In a switchgear cell, a hand lever works a push rod that thrusts backwards with up to 4.6 kN when the interlock blocks it, and this member carries that thrust between the lever's steel mounting plate and a bearing post. It runs between the plate's rear face and the front face of a rear post, 750 mm apart, and must lie between 15 and 60 mm to the right of the rod's axis; the bearing post, 50 mm wide and 32 mm deep with its outer side at the 60 mm limit, meets it from above or below, centred 602 mm behind the plate, and can also push it up or down with about 1 kN. The cell stands indoors, and 600 are needed a year.

The blocked rod pushes the bearing post back and the lever's plate forward, so the member is pulled between them. The thrust is off to one side, so this is a bending job as much as a tension one. I take rectangular S235 tube, 40 × 20 × 2 mm, and lay it flat against the outer limit. Its middle is then 40 mm from the rod, and its stiff way faces the offset. The section is about 217 mm², so 4.6 kN gives 21 MPa. The moment of 184 N·m on 2,090 mm³ adds 88 MPa. The post's 1 kN bends the tube the weak way with at most 119 N·m, another 86 MPa. Together that is 195 MPa, under the yield of 235.

Laid flat, the tube also offers a 40 mm face that covers the bearing post's 32 mm.

The piece is sawn square to 750 mm and welded at both ends. That shuts the tube, and the frame later goes through a powder-coating oven, so I drill one 4 mm vent in the middle of a broad wall. Nothing else needs machining.

CAD program (build123d, mm):

```python
"""Drive rail, stood on its front end: z = 0 is the mounting plate's rear face, z runs back, x to the right and y down.

The tube's middle is on x = 0, which lies 40 to the right of the rod's axis.
"""

from build123d import *

DEPTH = 800
PANEL_T = 2
VENT_HOLE = 4  # lets a tube that is welded shut breathe in the coating oven
TUBE_WALL, TUBE_R = 2, 3
POST = 40
SIDE_RAIL = (40, 20)
BACKING_T = 8
DRIVE_RAIL_Y = PANEL_T + BACKING_T
DRIVE_RAIL_L = DEPTH - POST - DRIVE_RAIL_Y


def box_tube(wide, high, length):
    """A length of rectangular tube, standing on z = 0."""
    with BuildPart() as tube:
        with BuildSketch():
            RectangleRounded(wide, high, TUBE_R)
            RectangleRounded(wide - 2 * TUBE_WALL, high - 2 * TUBE_WALL, TUBE_R - TUBE_WALL, mode=Mode.SUBTRACT)
        extrude(amount=length)
    return tube.part


with BuildPart() as rail:
    add(box_tube(*SIDE_RAIL, DRIVE_RAIL_L))
    with BuildSketch(Plane.XZ):
        with Locations((0, DRIVE_RAIL_L / 2)):
            Circle(VENT_HOLE / 2)
    extrude(amount=-SIDE_RAIL[1], mode=Mode.SUBTRACT)

result = rail.part
```
